This part fixes a small pan-tilt camera bracket to its host and holds the pan servo's cross horn still while the servo turns above it, indoors, 200,000 a year. From the pan axis at the host's surface, four M2 cap screws (3.8 mm heads, from above) sit on 30 mm in x by 26 mm in y, centred at x = -3.7, on a free patch of 42 x 38 mm; the horn's flat face lies at z = 3 and is 1.5 mm thick, with a 7 mm hub, y arms 5.4 mm wide at the root, narrowing 4 degrees a flank and cropped at 9.1 ± 0.5, x arms 3.8 mm wide reaching 8.3, 1 mm holes at radius 6.3 for 1.4 x 4 mm self-tapping screws (2.7 mm heads), and a central screw with a 3.8 mm head driven from below. The servo's turret sweeps radius 8.9 from z = 7.7 and its case everything above 11.7, the yoke's underside beside the 12.2 mm wide case lies at 14.7, loose leads with 1.2 mm cores must be kept from the joint, and the horn passes on 0.177 N m of torque and up to 0.15 N m of tilting moment.

The horn has to be held against turning and tipping, yet go in from above and be screwed from below. All of that lies along the pan axis, so a straight-pull injection moulding in PA6 does it without slides.

The plate is 37 x 33 x 3 mm. Counterbores 1.4 mm deep leave 1.6 mm under the host's screw heads.

Walls 1.5 mm high follow the horn with 0.1 mm play a side. They take the torque, about 177 / (4 x 6.3) = 7 N an arm at stall. The pockets of the cropped arms run out to the ring, 9.9 mm from the axis, so the longest crop, 9.6 mm, still fits.

Four screws from below resist tipping: 150 / 12.6 = 12 N on one if an opposite pair works alone. Their heads sink into 3 mm counterbores, and a 5 mm hole admits the central screw.

A ring with a 19.8 mm bore is there to keep leads out. It clears the turret by about 1 mm and, at 11 mm high, the case by 0.7 mm, too little for a 1.2 mm core; a ring of 10.4 mm would leave 1.3 mm and let one slip in. Beside the case the ring can't do it alone: it must stay below the case's sweep at 11.7 mm, and with the yoke's underside at 14.7 mm, 3.7 mm is open above it. The yoke's designer is therefore asked to bring that underside down to 11.7 mm, level with the case, and out over the ring, to 11.1 mm on either side of the pan axis instead of 9.5 mm. That leaves a gap of 0.7 mm, or 0.9 mm at the sides, where the yoke's 1 degree draft lifts its underside. Without that change to the yoke, leads can still slip in beside the case.

CAD program (build123d, mm):

```python
"""Base."""

import math
from build123d import *

DRAFT = 1
LEAD_IN = 0.3
HORN_T = 1.5
HUB_D = 7
HORN_FIRST = 4.3
HORN_PITCH = 2
CROSS_ROOT_W = 5.4
CROSS_FLANK = 4
CROSS_SHORT, CROSS_SHORT_W = 8.3, 3.8
HORN_SCREW_AT = HORN_FIRST + HORN_PITCH  # the horn screws cut their threads through the horns' second holes
HORN_PLAY = 0.1  # a side
SMALL_CLEARANCE, SMALL_HEAD_ROOM = 1.6, 3
BASE_L, BASE_W, BASE_T, BASE_CORNER, BASE_MID = 37, 33, 3, 3, -3.7
BASE_HOLES, BASE_HOLE, BASE_SINK_D, BASE_SINK = (30, 26), 2.2, 4, 1.4
RING_D, RING_BORE, RING_TOP = 22.2, 19.8, 11  # 0.7 below the servo's case, too little for a lead's 1.2 core
POCKET_WALL = 1.2  # round the cross horn
CENTRE_ACCESS, SMALL_SINK = 5, 1.4
EDGE_R = 0.4


def tan(degrees):
    return math.tan(math.radians(degrees))


def level(z):
    return Plane.XY.offset(z)


def cross(grow, reach):
    """Outline of the cross horn, its long arms along y and cropped at reach."""
    root = CROSS_ROOT_W / 2 + grow
    tip = root - reach * tan(CROSS_FLANK)
    with BuildSketch() as sketch:
        Polygon((root, 0), (tip, reach), (-tip, reach), (-root, 0), (-tip, -reach), (tip, -reach), align=None)
        SlotOverall(2 * (CROSS_SHORT + grow), CROSS_SHORT_W + 2 * grow)
        Circle(HUB_D / 2 + grow)
    return sketch.sketch


def cross_pocket():
    """The walls round the cross horn, which take the pan torque; the long arms' pockets are open up to the ring."""
    with BuildPart() as walls:
        with BuildSketch(level(BASE_T)):
            add(cross(HORN_PLAY + POCKET_WALL, RING_D / 2))
            Rectangle(RING_D, CROSS_SHORT_W + 2 * (HORN_PLAY + POCKET_WALL))
            Circle(RING_D / 2 - LEAD_IN, mode=Mode.INTERSECT)
            add(cross(HORN_PLAY, RING_BORE / 2 + HORN_PLAY), mode=Mode.SUBTRACT)
        extrude(amount=HORN_T)
        chamfer(walls.faces().sort_by(Axis.Z)[-1].inner_wires()[0].edges(), LEAD_IN)
    return walls.part


with BuildPart() as base:
    with BuildSketch():
        with Locations((BASE_MID, 0)):
            RectangleRounded(BASE_L, BASE_W, BASE_CORNER)
    extrude(amount=BASE_T, taper=DRAFT)
    fillet(base.edges().group_by(Axis.Z)[-1], EDGE_R)
    # Ring round the pan horn
    lean, bore_r = (RING_TOP - BASE_T) * tan(DRAFT), RING_BORE / 2
    with BuildSketch(Plane.XZ):
        Polygon((bore_r, BASE_T), (RING_D / 2, BASE_T), (RING_D / 2 - lean, RING_TOP), (bore_r + lean, RING_TOP), align=None)
    revolve(axis=Axis.Z)
    fillet(base.edges().filter_by(GeomType.CIRCLE).sort_by_distance((RING_D / 2, 0, BASE_T))[0], EDGE_R)
    add(cross_pocket())
    # Mounting holes on 30 x 26, for M2 screws
    with Locations((BASE_MID, 0, BASE_T)):
        with GridLocations(*BASE_HOLES, 2, 2):
            CounterBoreHole(BASE_HOLE / 2, BASE_SINK_D / 2, BASE_SINK)
    # Horn screws and centre screw, driven from below
    with Locations(Plane.XY.reverse()):
        Hole(CENTRE_ACCESS / 2, BASE_T)
        with PolarLocations(HORN_SCREW_AT, 4):
            CounterBoreHole(SMALL_CLEARANCE / 2, SMALL_HEAD_ROOM / 2, SMALL_SINK, BASE_T)

result = base.part
```
